- Front plate at either end of a cabinet, beside the door opening. It lets cooling air through (about 130 W in the cabinet), but no finger.
- Datum: the opening's end is y = 0, outward positive; the middle is x = 0; the cabinet's front face is z = 0, inward negative.
- Cabinet edges at x = ±533.5 and y = 308. M6 screws at (±520.7, 169) and (0, 294).
- Side trims lie outside x = ±429.8 up to y = 17.2.
- Hinge pivots, M10, run along y at x = ±407, z = -10.4, into threads that can be 0.48 mm off, in two brackets welded on behind. A baffle is spot-welded behind the vents.
- A 6.35 mm latch rod enters along y at z = -10.4: at x = -65 at one end of the cabinet, at x = 123 at the other.
- The shut doors' inner edges, at z = -23.1, must be stopped here.
- 4,000 a year.

Everything happens at the opening's edge, so I turn a flange down there and a lip at its foot. The flange takes pivots and rods. The 8 mm lip stands at z = -23.1, where the shut doors land on it.

The sheet is 2.28 mm steel. The pivot holes are 11 mm, 0.5 mm a side over the M10 thread, which covers the 0.48 mm mismatch. I punch both rod holes, 8.5 mm, in every trim, so one part fits either end.

For air there are 72 slots, 101.6 × 6.35 mm, in six banks of twelve: 465 cm² open, and too narrow for a finger. A turret press makes them with one tool, repeated. The brake bends the lip first, while it can still be reached, then the flange. The plate reaches 2.5 mm past the cabinet's end. It is powder-coated after welding, with the seats of screws and pivots masked: bare metal there earths the plate and the doors.

The model, in build123d:

```python
"""End trim. Vented plate; y runs outward from the door opening, and z = 0 is the plate's outer face, 2.28 in front of the cabinet's front face. Its flange takes pivots and rods, and its lip stops the doors."""

from build123d import *

GA13 = 2.28
RELIEF = 0.5  # corner notches reach this far past a bend
COVER_HOLE = 8  # wide clearance for M6 screws that are placed across bends
BOX_W = 1067
FRONT_T, FRONT_BEND = GA13, 1.5  # sheet and inner bend radius of trims and doors
FRONT_R = FRONT_BEND + FRONT_T
FRONT_NOTCH = FRONT_R + RELIEF
TRIM_L, TRIM_CORNER = 1499, 6
OPENING_Y = 439
TONGUE_X = 429
SEAM_Y = 457
SEAM_R = 3
LIP, LIP_X = 8, 398
VENT_L, VENT_W, VENT_PITCH, VENT_ROWS = 101.6, 6.35, 12.7, 12
BANK_PITCH, BANKS, BANK_Y = 127, 6, 601.5
TRIM_SCREW_X, TRIM_SCREW_Y, END_SCREW_Y = 520.7, 608, 733  # both end trims are screwed down
PIVOT_X = 407
PIVOT_IN = 12.7
DOOR_DEPTH = 25.4
COLLAR_HOLE = 11  # M10 clearance in the end trim: bending, tapping and welding set the bracket's thread up to 0.48 off it
ROD_STRIKE = 8.5
FAR_ROD_X = 65
CRANK_ARM = 29
NEAR_ROD_X = FAR_ROD_X + 2 * CRANK_ARM


def across(axis, at):
    """The sketch plane square to an axis: y and z for "x", x and z for "y", x and y for "z"."""
    return {"x": Plane.YZ.offset(at), "y": Plane.XZ.offset(-at), "z": Plane.XY.offset(at)}[axis]


def outline(corners):
    """A closed sketch; a corner's third number is its radius."""
    with BuildSketch(mode=Mode.PRIVATE) as shape:
        Polygon(*[corner[:2] for corner in corners], align=None)
        for u, v, radius in [corner for corner in corners if len(corner) == 3]:
            fillet(shape.vertices().sort_by_distance((u, v, 0))[0], radius)
    return shape.sketch


def prism(axis, start, end, corners, mode=Mode.ADD):
    """Extrudes an outline along an axis."""
    extrude(across(axis, start) * outline(corners), end - start, dir=[float(axis == name) for name in "xyz"], mode=mode)


def fold(axis, start, end, line, t, radius=None):
    """Adds sheet that is bent about an axis. The line follows one face, with the metal on its left."""
    radius = radius or t
    points = [Vector(p) for p in line]
    ways = [(b - a).normalized() for a, b in zip(points, points[1:])]
    face, back = [], []
    for p, before, after in zip(points, ways[:1] + ways, ways + ways[-1:]):
        q = p + Vector(0, 0, 1).cross(before + after) * (t / (1 + before.dot(after)))
        turn = before.cross(after).Z
        radii = ([radius + t], [radius]) if turn > 0 else ([radius], [radius + t]) if turn < 0 else ([], [])
        face.append((p.X, p.Y, *radii[0]))
        back.append((q.X, q.Y, *radii[1]))
    prism(axis, start, end, face + back[::-1])


def holes(axis, start, end, points, d):
    """Cuts round holes along an axis."""
    with BuildSketch(across(axis, start), mode=Mode.PRIVATE) as circles:
        with Locations(*points):
            Circle(d / 2)
    extrude(circles.sketch, end - start, dir=[float(axis == name) for name in "xyz"], mode=Mode.SUBTRACT)


x, end, seam = BOX_W / 2, TRIM_L / 2 - OPENING_Y, SEAM_Y - OPENING_Y
right = [(TONGUE_X, FRONT_NOTCH), (TONGUE_X, seam, SEAM_R), (x, seam, TRIM_CORNER), (x, end, TRIM_CORNER)]
with BuildPart() as trim:
    prism("z", -FRONT_T, 0, right + [(-u, *rest) for u, *rest in reversed(right)])
    fold("x", -TONGUE_X, TONGUE_X, [(seam, 0), (0, 0), (0, FRONT_BEND + RELIEF - DOOR_DEPTH)], FRONT_T, FRONT_BEND)
    fold("x", -LIP_X, LIP_X, [(0, -PIVOT_IN), (0, -DOOR_DEPTH), (-LIP, -DOOR_DEPTH)], FRONT_T, FRONT_BEND)
    with BuildSketch():
        with Locations((0, BANK_Y - OPENING_Y)), GridLocations(BANK_PITCH, VENT_PITCH, BANKS, VENT_ROWS):
            Rectangle(VENT_L, VENT_W)
    extrude(amount=-FRONT_T, mode=Mode.SUBTRACT)
    screws = [(-TRIM_SCREW_X, TRIM_SCREW_Y), (0, END_SCREW_Y), (TRIM_SCREW_X, TRIM_SCREW_Y)]
    holes("z", -FRONT_T, 0, [(u, v - OPENING_Y) for u, v in screws], COVER_HOLE)
    holes("y", 0, FRONT_T, [(-PIVOT_X, -PIVOT_IN), (PIVOT_X, -PIVOT_IN)], COLLAR_HOLE)
    holes("y", 0, FRONT_T, [(-FAR_ROD_X, -PIVOT_IN), (NEAR_ROD_X, -PIVOT_IN)], ROD_STRIKE)  # one for each rod, so that it fits either end

result = trim.part
```
